Under a cart's pallet deck this member carries a plastic runway, 50 mm wide, held by M6 screws 210 and 620 mm to each side of the member's middle. It is welded between two edge rails, 60 mm high and 1,362 mm apart, and rests on two posts 540 mm to each side of the middle. If a crane sets its load down on one end, a single member takes 29.4 kN, shared by five pallet beams at 330 mm pitch. The deck works indoors, and 48 members are needed a year.

Between the posts the worst moment is 14.7 x 0.54 - 5.9 x (0.66 + 0.33) = 2.1 kN m. A hollow section 100 x 60 x 6, lying flat, has a section modulus of about 30 cm³, so it sees 70 MPa. S235 is enough.

Its 60 height matches the edge rails, so the tops weld up level. The 100 width seats the runway with room at both sides. Four M6 threads are tapped straight into the 6 wall. Welding shuts both ends, so a 6 hole in the underside lets the air out. The tube is sawn to 1,362, drilled and tapped; nothing else is needed.

The model, in build123d:

```python
"""Cross member."""

from collections import namedtuple
from build123d import *

ABSORBER_D = 33
SUPPLY_THREAD = 25
SHEET = 3  # all skirts and panels; the inside radius of each bend equals the thickness
VENT_D = 6  # in each tube that welding shuts
PANEL_Y = 785
MEMBER = (100, 60, 6)  # edge rails, cross members, posts
EDGE_RAIL_Y = PANEL_Y - SHEET - 1 - MEMBER[0] / 2
MEMBER_L = 2 * EDGE_RAIL_Y - MEMBER[0]
RUNWAY_SCREW_YS = (-620, -210, 210, 620)
PITCH = {6: 1, 8: 1.25, 10: 1.5, 12: 1.75, 16: 2, SUPPLY_THREAD: 1.5, ABSORBER_D: 1.5}  # ISO coarse, but for connectors and shock absorbers
Z = Vector(0, 0, 1)
LOW = (Align.CENTER, Align.CENTER, Align.MIN)
Holes = namedtuple("Holes", "kind d depth way points")  # kind: "plain", "reamed" or "tapped" right through a wall, or "blind" tapped


def vent(section, x):
    return Holes("plain", VENT_D, section[2], Z, [(x, 0, -section[1] / 2)])


MEMBER_HOLES = [Holes("tapped", 6, MEMBER[2], -Z, [(y, 0, MEMBER[1] / 2) for y in RUNWAY_SCREW_YS]), vent(MEMBER, 200)]


def at(point, z_dir=Z, x_dir=None):
    return Plane(origin=point, z_dir=z_dir, x_dir=x_dir).location


def drill(table):
    """Cuts a table of holes into the part that is being built."""
    for kind, d, depth, way, points in table:
        with Locations(*[at(p, way) for p in points]):
            Cylinder(d / 2, depth, align=LOW, mode=Mode.SUBTRACT)
            if kind == "blind":  # the tap drill goes three pitches deeper
                Cylinder((d - PITCH[d]) / 2, depth + 3 * PITCH[d], align=LOW, mode=Mode.SUBTRACT)


section = MEMBER
length = MEMBER_L
holes = MEMBER_HOLES

w, h, wall = section
with BuildPart() as part:
    with BuildSketch(Plane.YZ):
        RectangleRounded(w, h, 2 * wall)
        RectangleRounded(w - 2 * wall, h - 2 * wall, wall, mode=Mode.SUBTRACT)
    extrude(amount=length / 2, both=True)
    drill(holes)

result = part.part
```
